- Closes the cable pocket in a robot arm's foot. Carries the supply connector and four ports for air or a spare cable.
- Datum: the pocket's centre, x along its length. The pocket is 106 × 47 mm with R9 corners. A 1 mm silicone gasket on its floor is to be squeezed to 0.8.
- Threads in the floor: M2.5 at x = 12 and 44, y = ±19.5; M3 at x = −43 and −1, y = ±17.5. The M3 screws also pass through the connector's flange.
- Connector: flange 49 × 43, body behind it 30 × 35, centred at x = −22.
- Ports: M10 × 1 plugs or fittings with 12 mm heads. They reach through a 32 × 33 window in the floor, centred at x = 28.
- Hand forces from plugging; dust and splashes, IP54.
- 300 a year.

The panel has to press a gasket evenly and hold fittings that are screwed in and out. I cut it by laser from 3 mm 6061-T6, which gives the M10 × 1 ports three full turns of thread without nuts behind. Drilling, countersinking and tapping follow in a jig, then anodising.

The outline is 105.4 × 46.4 mm, so it drops into the pocket with 0.3 mm all round. The connector's window is 31 × 36, half a millimetre clear of the body on each side.

The connector's four M3 screws clamp the panel at that end, so only the port end needs screws of its own. Those four M2.5 heads are countersunk and stay out of a spanner's way. The ports stand 18 × 20 mm apart, which leaves 6 and 8 mm between their heads and keeps every thread inside the window behind.

CAD program (CadQuery, mm):

```python
"""Connector panel."""

import cadquery as cq

POCKET_SIZE = (106, 47)
POCKET_CORNER = 9
PANEL_THICKNESS = 3
PORTS, PORT_THREAD = ((19, 10), (37, 10), (19, -10), (37, -10)), 10  # on the panel, M10 x 1
PORTS_AT, PANEL_SCREWS = 28, (32, 39)  # four screws stand round the ports
CONNECTOR_AT = -22
CONNECTOR_WINDOW = (31, 36, 2)
CONNECTOR_SCREWS = (42, 35)
CLEAR = {2.5: 2.9, 3: 3.4, 4: 4.5, 5: 5.5, 6: 6.6, 10: 11}
SUNK_HEAD = {2.5: 5.6, 3: 6.72, 4: 8.96}

PANEL_SIZE = (POCKET_SIZE[0] - 0.6, POCKET_SIZE[1] - 0.6, POCKET_CORNER)


def rounded_plate(width, height, corner):
    return (
        cq.Workplane("XY")
        .box(width, height, PANEL_THICKNESS, centered=(True, True, False))
        .edges("|Z")
        .fillet(corner)
    )


def make_connector_panel():
    window = rounded_plate(*CONNECTOR_WINDOW).translate((CONNECTOR_AT, 0, 0))
    return (
        rounded_plate(*PANEL_SIZE)
        .cut(window)
        .faces(">Z")
        .workplane(origin=(PORTS_AT, 0, 0))
        .rarray(*PANEL_SCREWS, 2, 2)
        .cskHole(CLEAR[2.5], SUNK_HEAD[2.5], 90)
        .faces(">Z")
        .workplane(origin=(CONNECTOR_AT, 0, 0))
        .rarray(*CONNECTOR_SCREWS, 2, 2)
        .hole(CLEAR[3])
        .faces(">Z")
        .workplane(origin=(0, 0, 0))
        .pushPoints(PORTS)
        .hole(PORT_THREAD)
    )


result = make_connector_panel()
```
